An oven door is a sheet-metal pan, open at the back, with a thick glass pane floating in it. Design the panel that closes the back round the glass.

Datum: the door's centre; x as seen from the front, z up.

- Pan: 478 x 472 inside. The panel lies flush with its rear edge.
- Glass: 350 x 330, centred 1.5 mm low. It moves to and fro and mustn't touch.
- Glass clips: 24 mm discs at x ±168.5, z ±164, which stand through the panel.
- Gasket: fixed to the oven, centred on the datum, 335 x 310 over its lip, with corners of 29.5. The glass shuts on it, so it reaches 5 mm in through the panel's opening.
- Keeper: a fixed head, 24 across, enters the shut door at x -203, z -24. To unhang the door, one takes off the upper hinge, which sits 1 mm above it, and lifts the door 24 mm with the keeper inside.
- Latch screw: at x -203, z 16, driven from behind.
- Cooling air: comes in through 28 slots of 5 x 30 in the door's underside, and must leave at the top.

Springs and latch bear on other parts. The glass may reach 200 °C, an estimate still to be tested. The panel is wiped with alcohol. 2,000 a year.

Since springs and latch bear elsewhere, thin sheet is enough: DC01 of 0.6 mm, laser-cut and folded, welded into the pan and powder-coated with it. Flanges of 12 mm on all four sides lap the pan's walls for the welds and keep the edges straight.

The opening is 357 x 337. As the glass hangs 1.5 mm low, that leaves 3.5 mm at the sides, 2 below and 5 above. Round each clip it widens to a 32 mm circle, 4 mm clear of the disc.

One upright slot, 30 wide and 94 high, serves the latch. Its lower end is centred 24 mm below the keeper, so the head stays 3 mm clear on each side through the lift. Its upper end lies opposite the latch screw and lets the screwdriver in.

The shut door can't be lifted that far, though. The opening's lower edge lies 13.5 mm below the gasket's lip, so a lift of 24 carries it 10.5 mm past the lip's outer edge, into the gasket. The lower clips strike the gasket too, so a deeper opening alone wouldn't help. Gasket, clips and lift are all given, so no panel can make the brief's way of unhanging work, and the choice is the lead engineer's. The simpler way is to swing the door open, clear of keeper and gasket, have it held while the upper hinge comes off, as the lower one alone won't keep it upright, and only then lift it the 24 mm. This panel suits that without a change. Lifting the door shut would take other clips or another gasket, and an opening over 10.5 mm deeper.

Near the top edge are 28 slots of 5 x 30, as many as in the door's underside, so the warm air gets out as freely as it came in.

The part in CadQuery (millimetres):

```python
"""Door liner. Closes the door round the pane. The brief's z is y here; z points to the door's front, with the panel's rear face on z = 0 and its flanges toward +z."""

import cadquery as cq

LINING = 0.6
SHEET = 1
WIDTH = 480
SILL = 12
SLOT_COUNT = 28
SLOT_PITCH = 11.8
SLOT_W = 5
DOOR_H = 474
AXIS_Z = 427
DOOR_SLOT_L = 30
LINER_SLOT_Z = 205
DOOR_LIFT = 24
PANE_W = 350
PANE_H = 330
CLIP_D = 24
POST_X, POST_Y = 168.5, 164  # the clips swing past the gasket's lip with 6 to spare
HANDLE_X = -203
HANDLE_Z = 443
KEEPER_DROP = 40


def folded(t, w, length, depth):
    """A channel of bent sheet along y, w wide outside, with its flanges toward +z. The inner radius is t."""
    outside = (
        cq.Workplane("XY")
        .box(w, length, depth, centered=(True, True, False))
        .edges("|Y and <Z")
        .fillet(2 * t)
    )
    inside = (
        cq.Workplane("XY", origin=(0, 0, t))
        .box(w - 2 * t, length, depth, centered=(True, True, False))
        .edges("|Y and <Z")
        .fillet(t)
    )
    return outside.cut(inside)


def flanged_tray(w, h, depth, t, inset):
    """A sheet on z = 0 with four flanges toward +z, which end inset from the corners."""
    return (
        cq.Workplane("XY")
        .rect(w - 4 * t, h - 4 * t)
        .extrude(t)
        .union(folded(t, w, h - 2 * inset, depth))
        .union(folded(t, h, w - 2 * inset, depth).rotate((0, 0, 0), (0, 0, 1), 90))
    )


pane = cq.Workplane("XY").rect(PANE_W + 7, PANE_H + 7).extrude(LINING)
clips = (
    cq.Workplane("XY")
    .rarray(2 * POST_X, 2 * POST_Y, 2, 2)
    .circle(CLIP_D / 2 + 4)
    .extrude(LINING)
)
handle = (
    cq.Workplane("XY")
    .center(HANDLE_X, HANDLE_Z - AXIS_Z - KEEPER_DROP / 2 - DOOR_LIFT / 2)  # room for the keeper through the lift, and for the screwdriver
    .slot2D(KEEPER_DROP + DOOR_LIFT + 30, 30, 90)
    .extrude(LINING)
)
slots = (
    cq.Workplane("XY")
    .center(0, LINER_SLOT_Z)
    .rarray(SLOT_PITCH, 1, SLOT_COUNT, 1)
    .rect(SLOT_W, DOOR_SLOT_L)
    .extrude(LINING)
    .edges("|Z")
    .fillet(2)
)  # warm air leaves at the top

result = (
    flanged_tray(WIDTH - 2 * SHEET, DOOR_H - 2 * SHEET, SILL, LINING, 3)
    .cut(pane)
    .cut(clips)
    .cut(handle)
    .cut(slots)
)
```
